The lid of a parts washer is 1 mm steel sheet, too thin to take the push of its stay at one point, so a member across its middle must spread that push and stiffen the lid. The lid's underside is flat for 730 mm along the hinge and 480 mm across it; the stay's mount has a base 40 mm front to back and 26.5 mm wide, centred 190 mm right of the lid's middle and 10 mm below the sheet, with its pin 28 mm further down. When a user pulls the lid shut, the pin is pushed toward the lid's front edge with 250 N; lifting that edge must stay under 40 N, of which lid and other fittings take 18 N, and 20,000 are needed a year.

The push acts 38 mm below the lid, so it tries to roll the member over: 250 N x 38 mm is 9,500 N mm. A hat section resists this with two flanges whose middles are 70 mm apart. Each then pulls or presses on the sheet with about 136 N, spread along its spot welds.

The hat is 10 mm deep, which puts its crown at the level the stay's mount needs. The crown is 56 mm wide, so the 40 mm base sits on flat metal clear of the bends. The flanges are 14 mm wide, enough for spot welds.

It runs 660 mm along the lid, nearly the whole flat. The mount sits well off the middle, and the long member carries its push across to the other side.

In 1 mm DC01 steel it weighs about 0.5 kg and adds under 3 N at the lid's front edge. It is blanked, bent in press tools, and powder coated with the lid.

CAD program (OpenSCAD, mm):

```openscad
// Lid stiffener, the way up it sits under the shut lid, with the lid's middle at x = y = 0.
// z = 0 is the crown's underside, where the stay's mount sits; the flanges meet the lid's sheet at z = 10.

$fn = 96;

SHEET = 1;
STIFFENER_L = 660;
STIFFENER_W = 56;
STIFFENER_H = 10;
STIFFENER_FLANGE = 14;

w = STIFFENER_W / 2;
foot = STIFFENER_W / 2 + STIFFENER_FLANGE;
z = STIFFENER_H - SHEET;
margin = 10;  // the area above the sheet runs past the section by this much

// Area above the underside of the sheet, with its bends rounded.
module above(t, r) {
    offset(r = -r) offset(delta = r)
        offset(r = r + t) offset(delta = -r - t)
            polygon([
                [-foot - margin, z], [-w, z], [-w, 0],
                [w, 0], [w, z], [foot + margin, z],
                [foot + margin, z + 2 * margin], [-foot - margin, z + 2 * margin]
            ]);
}

// Section of bent sheet, t thick, with the inside radius r.
module strip(t, r) {
    intersection() {
        difference() {
            above(t, r);
            offset(r = -t) above(t, r);
        }
        translate([-foot, -margin])
            square([2 * foot, z + 2 * margin]);
    }
}

// A length of bent sheet along x.
module profile(t, r, length) {
    rotate([90, 0, 90])
        linear_extrude(height = length, center = true)
            strip(t, r);
}

profile(SHEET, SHEET, STIFFENER_L);
```
